A compression spring tightens the belt of a grinder. It stands between two 12 mm steel plates, and each end needs a peg to keep it in place. The spring has a 30 mm inside diameter and 4 mm wire. In use its length runs from 80 to 121 mm, its force reaches 495 N, and the upper plate leans up to 12° against the lower one. Each plate has a 12.2 mm hole on the spring's axis. The far face of the lower plate is the roof of a slideway, so nothing may stand out of it. Both ends use the same peg: 600 a year. Grit is everywhere.

The peg only locates the spring; the plate around it takes the 495 N. It is turned from S235 bar, which welds well to the plate.

A 12 mm stem drops into the 12.2 mm hole and centres the peg. It is 9 mm long in a 12 mm plate, which leaves a 3 mm recess that keeps the weld out of the slideway.

The head is 28 mm across, 1 mm clear of the spring all round. It stays straight for 4 mm, the height of one wire, so the end coil is held. Above that it tapers to 20 mm at a height of 14 mm, so the next coils do not rub when the upper plate leans. Two facing pegs take 28 mm, far less than the spring's shortest length of 80 mm.

The part in OpenSCAD (millimetres):

```openscad
// Spring peg.

$fn = 96;

spring_wire = 4;
peg_d = 28;
peg_tip = 20;
peg_h = 14;
peg_stem = 12;
peg_stem_l = 9;

rotate_extrude()
    polygon([
        [0, -peg_stem_l],
        [peg_stem / 2 - 1, -peg_stem_l],
        [peg_stem / 2, 1 - peg_stem_l],
        [peg_stem / 2, 0],
        [peg_d / 2, 0],
        [peg_d / 2, spring_wire],
        [peg_tip / 2, peg_h],
        [0, peg_h],
    ]);
```
